- Stiffens a chassis rail from inside, where a support leg's bracket presses on the rail's outer wall.
- The rail is a 60 × 120 × 6 mm steel tube with inner corners of 6 mm radius.
- The bracket is a 12.7 mm plate, level, with its middle 83 mm above the rail's underside. It pushes inward with up to 56 kN.
- The part stands across the tube, 110 mm in from the tip of its open mitred end, and can be reached only through that end.
- The closed rail stays dry inside.
- Two per machine, 300 a year.

The opening is nominally 48 × 108 mm, and the plate is 45 × 105 mm. It is pushed against the outer wall, where the load arrives, and welded through the open mitre before the rail is closed. The 6 mm corner cuts clear the tube's inner radii.

A plate with only 1 mm of play each way, 47 × 107 mm, can jam in tube as it is sold. With the outside 0.6 and 1 mm small and each wall 0.5 mm over, the opening is only 46.4 × 106.0 mm, which is 0.6 and 1.0 mm too small for it. At 45 × 105 mm the plate has 1.4 and 1.0 mm of play in the tightest tube; in a nominal one the weld has 3 mm to bridge at the inner wall. The tube's weld seam stands proud inside it, and the plate leaves no room for that: I ask the rail's designer to have the seam ground flush over the first 125 mm from the open end, before the plate goes in.

I laser-cut it from 12.7 mm S355. If the web took the whole 56 kN, the load would spread through the 6 mm wall to a strip about 25 mm high. That gives 56,000 / (25 × 12.7) = 176 N/mm², half the yield strength. The plate needs no hole or bend.

The part in build123d (millimetres):

```python
"""Rail web. Keeps a side rail square where the outrigger's lug presses on its wall."""

from build123d import *

def both(size, middle=0): return (middle - size, middle + size)


T13 = 12.7
RAIL = (60, 120, 6)
RAIL_WEB = (1.5, 6)  # play a side, enough for the tightest tube with its seam ground flush; cut corners


def outline(corners, plane=Plane.XY):
    """A polygon; a third number rounds that corner."""
    with BuildSketch() as sketch:
        points = [c[:2] for c in corners]
        turning = sum(a[0] * b[1] - a[1] * b[0] for a, b in zip(points, points[1:] + points[:1]))
        Polygon(*(points if turning > 0 else points[::-1]), align=None)
        for x, y, r in [c for c in corners if len(c) > 2 and c[2]]:
            fillet(sketch.vertices().sort_by_distance((x, y, 0))[0], r)
    return plane * sketch.sketch


def rectangle(xs, ys, r=0, plane=Plane.XY):
    return outline([(xs[0], ys[0], r), (xs[1], ys[0], r), (xs[1], ys[1], r), (xs[0], ys[1], r)], plane)


def block(xs, ys, zs, r=0, mode=Mode.ADD):
    extrude(rectangle(xs, ys, r, Plane.XY.offset(zs[0])), amount=zs[1] - zs[0], dir=(0, 0, 1), mode=mode)


(width, height, wall), (gap, corner) = RAIL, RAIL_WEB
with BuildPart() as p:
    block(both(width / 2 - wall - gap), both(height / 2 - wall - gap), (0, T13))
    chamfer(p.edges().filter_by(Axis.Z), corner)

result = p.part
```
